Design the moving half of a cabinet door hinge; one part is to serve both hinges. The door is a pan of 1.52 stainless sheet with inside bend radii of 1.5.

From the pin axis, door shut: the skin's inner face is 10 in front, the side's inner face 4.5 outwards, and a foam seal begins 6 inwards. The fixed half holds a 4.9 pin in two ears with a notch of 30 between them, whose floor is 5 inwards of the axis; its ears reach 4 in front of the axis. From the notch's middle, the inner face of the door's top edge is 54 up at the upper hinge, and that of its bottom edge 61 down at the lower one.

When someone knocks the wide open door against its stop, each hinge pulls with about 880 N, which thin sheet can't take at one spot.

The pull has to be spread, so the knuckle stands on a long foot in the corner of skin and side. The foot is 114.6 long, 8.5 wide and 5 high. Its upper end reaches the door's top edge at the upper hinge, and its lower end reaches the bottom edge at the lower one, each with 0.2 for the weld. The moment thus goes into a folded edge and not into flat skin. For this the knuckle sits 3 off the foot's middle.

The knuckle is 29 long in the 30 notch, which takes up small errors in the hinges' spacing. It is rounded to a radius of 4 where it turns in the notch.

It is 304, milled from flat bar and reamed to 5. The foot ends 2 short of the foam and 1 short of the ears. A 1.2 chamfer round its base clears the door's bends.

CAD program (build123d, mm):

```python
"""Door leaf. Middle knuckle on a long foot, which leads the open stop's moment into the door's top or bottom edge.

The origin lies on the pin's axis at the foot's middle, 3.5 below the notch's middle; the skin is towards -Y, the door's side towards +X, and +Z is up.
"""

from build123d import *

SHEET = 1.52
SEAM_GAP = 0.2  # at seams, mitres and corners, closed by the weld
HEIGHT = 400
DOOR_EDGE = 15
HINGE_PITCH, HINGE_L, EAR_L = 282, 50, 10
HINGE_Z = 3.5  # middle of the pair
PIN_FROM_SIDE, PIN_FROM_EDGE = 6, 3.5  # from the door's side and from its rear edge
KNUCKLE_R = 4
NOTCH_L = HINGE_L - 2 * EAR_L
END_PLAY = 1  # takes up the hinges' pitch as welded
KNUCKLE_L, KNUCKLE_Z = NOTCH_L - END_PLAY, HINGE_Z - END_PLAY / 2  # from the middle of the door leaf's foot
TO_EDGE, TO_SKIN = PIN_FROM_SIDE - SHEET, DOOR_EDGE - PIN_FROM_EDGE - SHEET  # the door's inner faces
FOOT_L, FOOT_H = HEIGHT - HINGE_PITCH - 2 * (SHEET + SEAM_GAP), 5  # beside the gasket, towards the door's side
HEEL = 1.2  # chamfer that clears the sheet's bend
WELD_BEVEL = 2.5  # room for the bead to the door's side, so that it clears the notch as the knuckle swings
PIN_BORE = 5

width = KNUCKLE_R + TO_EDGE
with BuildPart() as leaf:
    with BuildSketch(Plane.XY.offset(KNUCKLE_Z)) as section:
        with Locations((-KNUCKLE_R, -TO_SKIN)):
            Rectangle(width, KNUCKLE_R + TO_SKIN, align=Align.MIN)
        chamfer(section.vertices().group_by(Axis.Y)[-1].sort_by(Axis.X)[-1], WELD_BEVEL)
        fillet(section.vertices().group_by(Axis.Y)[-1].sort_by(Axis.X)[0], KNUCKLE_R)
    extrude(amount=KNUCKLE_L / 2, both=True)
    with Locations((-KNUCKLE_R, -TO_SKIN, 0)):
        Box(width, FOOT_H, FOOT_L, align=(Align.MIN, Align.MIN, Align.CENTER))
    chamfer(leaf.edges().group_by(Axis.Y)[0], HEEL)
    Hole(PIN_BORE / 2)

result = leaf.part
```
